This is the terminal where a lead meets the battery in a small holder run by three AA cells in series. One sits at a cell's plus; its twin sits at another cell's minus and has a coil spring soldered to it (5.5 mm outside, 4.5 mm inside). The same part must do both. Quantity: 200,000 a year.

Take the cell's axis at the trough's end wall as datum. The trough's mouth is 7 mm below the axis, and its roof lies 7.5 to 8.7 mm above. A slot in the roof against the wall is 3.3 mm wide and 0.5 mm deep.

At the plus end two ribs stand 6.4 mm apart, with faces 1.8 mm off the wall. They stop a reversed cell, which must not touch the contact. A cell's plus is 5.5 mm across and 1 mm high.

The spring pushes with about 6 N; the current is 0.35 A at most. Cells slide in from the mouth and must not catch.

Stamped from 0.4 mm DC01 steel strip and nickel-plated, the contact is a flat plate, 6 mm wide, so it passes between the ribs.

A round dimple 0.9 mm high does both jobs. At the plus its top stands 1.3 mm off the wall. A reversed cell rests on the ribs at 1.8 mm and stays 0.5 mm clear. A cell the right way round meets the dimple while its shoulder is still 0.5 mm off the ribs. At the minus, the dimple's 4.2 mm foot centres the spring's 4.5 mm bore for soldering.

The plate is 13.8 mm high and reaches almost to the trough's mouth, so a cell sliding in meets no edge.

A 3 mm tab goes up through the roof's slot and is folded over on top. That fixes the contact without a further part and leaves a place outside the trough to solder the lead.

CAD program (OpenSCAD, mm):

```openscad
// End contact, as fitted, with its tab folded. The origin is the cell's axis at the end wall; y points up to the roof, z from the wall to the cell.

$fn = 96;
eps = 0.01;

CONTACT_T = 0.4;
CONTACT_W = 6;
CONTACT_H = 13.8;
TAB_W = 3;
TAB_TOP = 11.8;
TAB_HOLE = 1.5;
TAB_HOLE_Y = 10.2;
TAB_FOLD_Y = 8.5;
TAB_FOLD_R = 0.3;
DIMPLE_D = 2.4;
DIMPLE_H = 0.9;

INSIDE_R = 0.4;

module rounded_rectangle(w, h, r) {
    offset(r = r) square([w - 2 * r, h - 2 * r], center = true);
}

// A plate with a tab. It reaches down to the trough's mouth, so that a cell meets no edge on its way in.
module contact_outline() {
    rounded_rectangle(CONTACT_W, CONTACT_H, 0.5);
    translate([0, TAB_TOP / 2]) rounded_rectangle(TAB_W, TAB_TOP, 1);
    // fillets in the corners between plate and tab
    for (side = [0, 1])
        mirror([side, 0])
            translate([TAB_W / 2, CONTACT_H / 2])
                difference() {
                    translate([-eps, -eps]) square(INSIDE_R + eps);
                    translate([INSIDE_R, INSIDE_R]) circle(INSIDE_R);
                }
}

// A 45 degree cone, run on by eps below its base.
module dimple(base) {
    translate([0, 0, base - eps])
        cylinder(h = DIMPLE_H + eps, r1 = DIMPLE_D / 2 + DIMPLE_H + eps, r2 = DIMPLE_D / 2);
}

// A flat contact with a dimple, which meets a cell's plus or centres a spring.
module contact_plate() {
    difference() {
        union() {
            linear_extrude(CONTACT_T) contact_outline();
            dimple(CONTACT_T);
        }
        dimple(0);
        translate([0, TAB_HOLE_Y, -eps]) cylinder(h = CONTACT_T + 2 * eps, d = TAB_HOLE);
    }
}

// The flat contact's part from y0 to y1.
module plate_between(y0, y1) {
    intersection() {
        contact_plate();
        translate([-CONTACT_W, y0, -1])
            cube([2 * CONTACT_W, y1 - y0, CONTACT_T + DIMPLE_H + 2]);
    }
}

// The quarter turn of the tab, about the fold's axis, with eps of straight at both ends.
module bend() {
    outer = TAB_FOLD_R + CONTACT_T;
    step = 360 / $fn;
    rotate([90, 0, 90])
        linear_extrude(TAB_W, center = true)
            polygon(concat(
                [[-eps, -outer]],
                [for (a = [-90 : step : 0]) outer * [cos(a), sin(a)]],
                [[outer, eps], [TAB_FOLD_R, eps]],
                [for (a = [0 : -step : -90]) TAB_FOLD_R * [cos(a), sin(a)]],
                [[-eps, -TAB_FOLD_R]]
            ));
}

fold = [0, TAB_FOLD_Y, CONTACT_T + TAB_FOLD_R];
used = PI / 2 * (TAB_FOLD_R + CONTACT_T / 2);

union() {
    plate_between(-CONTACT_H, TAB_FOLD_Y);
    translate(fold) bend();
    translate(fold)
        rotate([90, 0, 0])
            translate(-fold - [0, used, 0])
                plate_between(TAB_FOLD_Y + used, TAB_TOP + 1);
}
```
